Carries a bag sealer's sealing head. Points (x,z): mm from the machine's middle and the bench; a slash means each.
- Closes a hood, x ±281, z 10 to 275, with M4 threads at (±270,23/143.5/264) (±90,23/264).
- Shaft seats with two bearings each, 37.95 spigots, M4 on a 36 square: (-72,176.3) (-84.2,225.7) (-146,176.3). Take-off seat, same spigot, M4 on radius 24 at 30/150/270°: (-199,123).
- M8 studs: (-234,184.8) (-246.2,217.2) (-117,225.3). Axle, 9.95: (-195.3,172.4).
- M4, front: idlers (255.7,176.3±12) (243.6,225.7±12); shelves (-12/66/152,166.8/246.7); brackets (-164±12,254.8) (178±6,254.8) (263±7,210).
- M4, behind: fan (10±41.25,192±41.25), cooling blocks in front at x -47 to 67; clips (96/117/138/159,124); ties (62/175,100) (160,180); earths (36,56) (54,64) (80/101,78).
- Motor support behind, threaded M4: (-109±53,105.4/133.4).
- Grommets, 12: (70,189.8/214) (117,179.8/224) (134,179.8). Plugs, 10: (243,146/251).
- Conveyor arms, M6: (±236,38/66); some 9 kg hang 200 ahead, 18 N m when lifted.
- Other parts weigh 26 kg; limit 35.
- 3,000 yearly.

Since the seats space the bearings, this plate only has to locate them, and it can be thin. At 4 mm it weighs 0.556 x 0.264 x 0.004 x 7850 = 4.6 kg before its holes. A 10 mm plate would weigh 11.5 kg, and even with a tenth cut away it would take the machine past 35 kg. An M4 screw still finds 4 / 0.7 = 5.7 turns of thread.

I laser the outline from S235 and bore the four seats' holes to 38 mm and the axle's to 10 mm afterwards, because they set the gears' centres. The spigots have 0.05 mm of play. Most of what bolts on from the front or rear gets tapped holes. The hood's and motor support's screws pass through 4.5 mm holes into threads behind.

The arms' M6 holes are clear too, for nuts. Lifting puts 9 N m on each pair, 28 mm apart, or about 320 N a screw.

Nine slots of 54 x 7 mm pass the fan's air to the cooling blocks. They open 3,300 mm² and leave 3.5 mm bars between them.

The part in CadQuery (millimetres):

```python
"""Mechanism plate. The brief's (x,z) are x and y here; the front face is z = 0, and the rear one z = -4."""

import math
import cadquery as cq

LEAD_IN = 0.5
CLEAR_M4 = 4.5
CLEAR_M6 = 6.6
M4 = 4
TOP = 275
SOLE_Z = 10
PLATE_T = 4
PLATE_HALF = 278
RIM_X = 270
RIM_LOW = 23
RIM_HIGH = 264
RIM_SCREWS = [(x, z) for z in (RIM_LOW, RIM_HIGH) for x in (-RIM_X, -90, 90, RIM_X)] + [(s * RIM_X, (RIM_LOW + RIM_HIGH) / 2) for s in (-1, 1)]
PLUGS, PLUG_HOLE = [(243, 251), (243, 146)], 10
MEMBER_BOLTS = [(236, 38), (236, 66)]
SEAM_Z = 201
WHEEL_D = 49
BAND_L = 770
BAND_T = 0.2
MODULE, TEETH, IDLE_TEETH = 1.375, 37, 35
MESH, IDLE_MESH = MODULE * TEETH, MODULE * (TEETH + IDLE_TEETH) / 2
WHEEL_RISE = WHEEL_D / 2 + BAND_T
STAGGER = math.sqrt(MESH**2 - (2 * WHEEL_RISE) ** 2)
BAND_SPAN = (BAND_L - math.pi * (WHEEL_D + BAND_T)) / 2
DRIVE_X = -72
DRIVERS = [(DRIVE_X, SEAM_Z - WHEEL_RISE), (DRIVE_X - STAGGER, SEAM_Z + WHEEL_RISE)]
IDLERS = [(x + BAND_SPAN, z) for x, z in DRIVERS]
PULLEY_D = 32
GUIDE_SPAN = 162
PULLEY_STEP = (WHEEL_D - PULLEY_D) / 2
PULLEYS = [(x - GUIDE_SPAN, z + s * PULLEY_STEP) for (x, z), s in zip(DRIVERS, (1, -1))]
BACKING = (-146, DRIVERS[0][1])
SHAFTS = [*DRIVERS, BACKING]
SEAT_PILOT = 38
SEAT_HOLES = [(a * 18, b * 18) for a in (-1, 1) for b in (-1, 1)]
AXLE_HOLE = 10
STUD_HOLE = 8.1
SLIDER_HALF = 12
IDLER_OUT = 3
LUG_W = 10
IDLER_HOLES = [(SLIDER_HALF + IDLER_OUT + LUG_W / 2, s * 12) for s in (-1, 1)]
EMBOSSER = (BACKING[0], BACKING[1] + WHEEL_D)
ARM_L = 29
PIVOT = (EMBOSSER[0] + ARM_L, EMBOSSER[1])
PRESS_X = -164
BLOCK_H = 26
POST_H = 16
SHELF_T = 3
COOL_X = -47
COOL_L = 114
HEAT_X = 73
HEATER_DEEP = 11
BLOCK_LOW, BLOCK_HIGH = SEAM_Z - BAND_T - BLOCK_H, SEAM_Z + BAND_T + BLOCK_H
SHELF_LOW = BLOCK_LOW - POST_H - SHELF_T
SHELF_HIGH = BLOCK_HIGH + 8.5
SHELF_SCREWS = (-12, 66, 152)
SHELF_SCREW_UP = 11
BLOCK_LIFT = 3.5
HEATER_IN = 4
CUT_OUT = (44, -21)
SENSOR = (61, -21)
HEATER_ENDS, CUT_OUTS = ([(HEAT_X + x, SEAM_Z + s * (BAND_T - z)) for s in (-1, 1)] for x, z in ((HEATER_IN, -HEATER_DEEP), CUT_OUT))
SENSOR_AT = (HEAT_X + SENSOR[0], SEAM_Z - BAND_T + SENSOR[1])
BLOCK_GAP_X = (COOL_X + COOL_L + HEAT_X) / 2
GROMMET_HOLE = 12
GROMMETS = [(x, z + (BLOCK_LIFT / 2 if z > SEAM_Z else 0)) for x, z in [*[(BLOCK_GAP_X, z) for _, z in HEATER_ENDS], *CUT_OUTS, SENSOR_AT]]
GUARD_T = 1.2
GUARD_SCREWS = [(PRESS_X, 36), (178, 28)]
BRACKET_TOP = TOP - GUARD_T
BRACKET_DOWN = 19
BRACKET_PITCHES = (24, 12)
BRACKET_SCREWS = [(x + s * pitch / 2, BRACKET_TOP - BRACKET_DOWN) for (x, _), pitch in zip(GUARD_SCREWS, BRACKET_PITCHES) for s in (-1, 1)]
FEED_SCREWS = [(256, 210), (RIM_X, 210)]
MIDDLE = (-199, 131)
TAKE_OFF = (MIDDLE[0], 123)
TAKE_OFF_EARS = (30, 150, 270)
TAKE_OFF_EAR_R = 24
SUPPORT_WING = 60
SUPPORT_DOWN = 44
SUPPORT_HOLES = [(s * (SUPPORT_WING - 7), y) for s in (-1, 1) for y in (-8, 8 - SUPPORT_DOWN)]
FAN = (10, 192)
FAN_PITCH = 82.5
AIR_SLOTS, AIR_SLOT = [(FAN[0] + 10.5 * k, SEAM_Z) for k in range(-4, 5)], (54, 7)  # 3300 mm2
FAN_HOLES = [(a * FAN_PITCH / 2, b * FAN_PITCH / 2) for a in (-1, 1) for b in (-1, 1)]
PLATE_EARTHS = [(36, 56), (80, 78), (101, 78), (54, 64)]  # for the sole plate, both heaters and the fan
PLATE_ANCHORS = [(62, 100), (175, 100), (160, 180)]
CLIPS = [(86 + 21 * k, 124) for k in range(4)]
CLIP_SCREW = 10


def polar(r, angle):
    return r * math.cos(math.radians(angle)), r * math.sin(math.radians(angle))


def around(centre, offsets):
    return [(centre[0] + a, centre[1] + b) for a, b in offsets]


def ring(r, angles):
    return [polar(r, a) for a in angles]


def heading(a, b):
    return math.degrees(math.atan2(b[1] - a[1], b[0] - a[0]))


def meshing_both(a, b, distance):
    """The centre of a gear that meshes with those at a and b, to the right of the way from a to b."""
    return around(a, [polar(distance, heading(a, b) - math.degrees(math.acos(math.dist(a, b) / 2 / distance)))])[0]


OUTPUT = meshing_both(BACKING, DRIVERS[0], MESH)
INTERMEDIATE = meshing_both(BACKING, TAKE_OFF, IDLE_MESH)

tapped_m4 = [p for c in SHAFTS for p in around(c, SEAT_HOLES)] + [p for c in IDLERS for p in around(c, IDLER_HOLES)]
tapped_m4 += [(x, z + SHELF_SCREW_UP) for z in (SHELF_LOW, SHELF_HIGH) for x in SHELF_SCREWS]
tapped_m4 += BRACKET_SCREWS + FEED_SCREWS + PLATE_EARTHS + around(FAN, FAN_HOLES) + around(TAKE_OFF, ring(TAKE_OFF_EAR_R, TAKE_OFF_EARS))
tapped_m4 += around((CLIP_SCREW, 0), CLIPS) + PLATE_ANCHORS

result = (
    cq.Workplane("XY")
    .moveTo(0, (TOP + SOLE_Z) / 2)
    .rect(2 * PLATE_HALF, TOP - SOLE_Z - 1)
    .extrude(-PLATE_T)
    .edges("|Z")
    .fillet(2)
    .pushPoints(tapped_m4)
    .hole(M4)
    .pushPoints(RIM_SCREWS + around(OUTPUT, SUPPORT_HOLES))
    .hole(CLEAR_M4)
    .pushPoints([(s * x, z) for s in (-1, 1) for x, z in MEMBER_BOLTS])
    .hole(CLEAR_M6)
    .pushPoints([*PULLEYS, PIVOT])
    .hole(STUD_HOLE)
    .pushPoints([INTERMEDIATE])
    .hole(AXLE_HOLE)
    .pushPoints(PLUGS)
    .hole(PLUG_HOLE)
    .pushPoints(GROMMETS)
    .hole(GROMMET_HOLE)
    .pushPoints([TAKE_OFF])
    .hole(SEAT_PILOT)
    .pushPoints(SHAFTS)
    .cskHole(SEAT_PILOT, SEAT_PILOT + 2 * LEAD_IN, 90)
    .pushPoints(AIR_SLOTS)
    .slot2D(*AIR_SLOT, 90)
    .cutBlind(-PLATE_T)  # cooling air
)
```
